- Closes one end of a packing machine's base, in front of the control cabinet and air equipment. These stand 628 to 1,238 mm above the floor.
- Datum: the middle of the opening, positive to the rear, and the floor. The opening is 711 mm wide between two legs.
- It lies on two cross bars whose faces are 3 mm behind the legs' outer faces, and should finish flush with the legs.
- Upper bar, M8 threads: (±305, 1176), (±190, 1166), (0, 1176).
- Lower bar, M8 threads: (-305, 712), (±190, 727), (±190, 652), (0, 708).
- A cover strip lies over its top edge from 1,190 mm up. The strip's M8 screws pass through the panel at (±190, 1226).
- No working load, only knocks. People handle it when they service the air equipment.
- Dry hall, wiped with damp cloths. 40 a year.

The 3 mm step behind the legs settles the thickness: 3 mm sheet finishes flush. I choose 304 stainless because damp cloths would sooner or later find a scratch in paint.

The outline is 699 x 626 mm. That leaves 6 mm at each leg, so a welded frame that is slightly out of square still takes the panel. It reaches from 612 to 1,238 mm, which covers the equipment and both bars.

All 13 holes are 9 mm for M8, so the threads of two separately welded bars may stray a little. Everything is a through cut in a flat sheet, so the laser makes the whole part, and one pattern serves both ends of the machine.

The corners have a 4 mm radius. The cut edges are broken by 0.25 mm with a brush, because hands hold them whenever the panel comes off.

The model, in CadQuery:

```python
"""End panel.

x runs to the rear from the front leg's front face, so the middle of the opening is at x = 419. y is the height above the floor.
"""

import cadquery as cq

CLEAR = {4: 4.5, 5: 5.5, 6: 6.6, 8: 9, 10: 11, 12: 13.5, 16: 17.5}
SHEET = 3
EDGE_BREAK = 0.25  # brushed onto the cut edges that a hand meets, on pieces that aren't tumbled
TUBE = 63.5
DEPTH = 838
TIE_LENGTH = DEPTH - 2 * TUBE
PANEL_Z = (612, 1238)
PANEL_MID = DEPTH / 2
STRIP_SCREWS = [(PANEL_MID + x, 1226) for x in (-190, 190)]
UPPER_SCREWS = [(PANEL_MID + x, z) for x, z in ((-305, 1176), (-190, 1166), (0, 1176), (190, 1166), (305, 1176))]
LOWER_SCREWS = [(PANEL_MID + x, z) for x, z in ((-305, 712), (-190, 727), (-190, 652), (0, 708), (190, 727), (190, 652))]

panel = (
    cq.Workplane("XY", origin=(PANEL_MID, sum(PANEL_Z) / 2, 0))
    .box(TIE_LENGTH - 12, PANEL_Z[1] - PANEL_Z[0], SHEET, centered=(True, True, False))
    .edges("|Z")
    .fillet(4)
    .faces("|Z")
    .edges()
    .chamfer(EDGE_BREAK)
    .faces(">Z")
    .workplane(origin=(0, 0, SHEET))
    .pushPoints(UPPER_SCREWS + LOWER_SCREWS + STRIP_SCREWS)
    .hole(CLEAR[8])
)

result = panel
```
